Only the inner arm of a two-armed wheel fork is sprung, so this bar must carry the outer arm's share across to it: 25 N m about the bar's axis in normal running, and 47 N m on a bump. The arms are of aluminium 6061-T6, 12 mm thick and 98 mm apart between inner faces, with 18 mm reamed bores for the bar; a pivot pin 73 mm to one side and a wheel bearing 150 mm to the other set the arms' angle, and must be entered before the bar locks it. It works outdoors in rain, and 48 are needed a year.

A key or flat would fix the arms' angle by its own tolerance. A straight knurl locks them at whatever angle the pin and bearing have set.

- **Ends:** each has a plain 17.96 mm pilot at the tip, then a knurl 18.2 mm across and 7 mm long. The pilot centres the arm, and the knurl bites only over the last stretch.
- **Body:** 24 mm bright bar of stainless 303 needs no turning between the shoulders, which stand 98 mm apart.
- **Strength:** the weakest section is the knurled end with its M8 thread inside. 47 N m gives about 43 MPa of shear there.
- **Grip:** the knurl stands 0.2 mm over the bore, because a common press fit's 0.04 mm would not hold on a bump. It would bite only 0.02 mm on each side, so at 1 mm pitch its 56 teeth would bear on about 8 mm² of the arm; even if friction at the clamped shoulder took 20 of the 47 N m, the rest would press with about 380 MPa, and the arm yields at 275. At 18.2 mm across the knurl bites 0.1 mm, and the full 47 N m presses with about 130 MPa.
- **Threads:** M8, 19 mm deep. The end screws draw the arms over the knurls and keep them there. The ends stop 0.5 mm short of the arms' outer faces, so the washers press on the arms.

The part in FreeCAD (millimetres):

```python
"""Cross bar. At each end a plain pilot, and behind it a straight knurl."""

import math

import FreeCAD as App
import Part
from FreeCAD import Vector

PITCH = {3: 0.5, 4: 0.7, 5: 0.8, 6: 1.0, 8: 1.25}  # ISO 261 coarse
TAP_DRILL = {3: 2.5, 4: 3.3, 5: 4.2, 6: 5.0, 8: 6.8}
LEAD_IN = 0.5
PLAY = 0.04
PRESS = 0.2  # the knurls' oversize in the reamed bores: the teeth bite 0.1 on each side
FORK_GAP, FORK_T = 98, 12
CROSS_D = 24
CROSS_SPIGOT, KNURL_L, SPIGOT_L = 18, 7, FORK_T - 0.5
X, Z = Vector(1, 0, 0), Vector(0, 0, 1)
BOTH = (-1, 1)


def facing(point, way):
    """A place at the point whose z axis looks up (way 1) or down (way -1)."""
    return App.Placement(point, App.Rotation(X, 0 if way > 0 else 180))


def turned(*corners):
    """The solid that a half section of (radius, z) corners sweeps about z."""
    points = [Vector(u, 0, v) for u, v in corners]
    face = Part.Face(Part.makePolygon(points + points[:1]))
    return face.revolve(Vector(0, 0, 0), Z, 360)


def tap_hole(size, depth):
    core, bottom = TAP_DRILL[size] / 2, depth + 3 * PITCH[size]
    return turned((0, 0), (size / 2, 0), (size / 2, -depth), (core, -depth), (core, -bottom), (0, -bottom - core / math.tan(math.radians(59))))


def tapped(body, size, depth, places):
    """The body with blind threads, drilled three pitches deeper."""
    tool = tap_hole(size, depth)
    for place in places:
        body = body.cut(tool.transformed(place.toMatrix()))
    return body


pilot, knurl, c, shoulder = (CROSS_SPIGOT - PLAY) / 2, (CROSS_SPIGOT + PRESS) / 2, LEAD_IN, FORK_GAP / 2
end = shoulder + SPIGOT_L
half = [(0, end), (pilot - c, end), (pilot, end - c), (pilot, shoulder + KNURL_L + 1), (knurl, shoulder + KNURL_L), (knurl, shoulder), (CROSS_D / 2, shoulder)]
bar = turned(*half, *[(u, -v) for u, v in reversed(half)])
bar = tapped(bar, 8, 19, [facing(Vector(0, 0, way * end), way) for way in BOTH])

result = bar
Part.show(result)
```
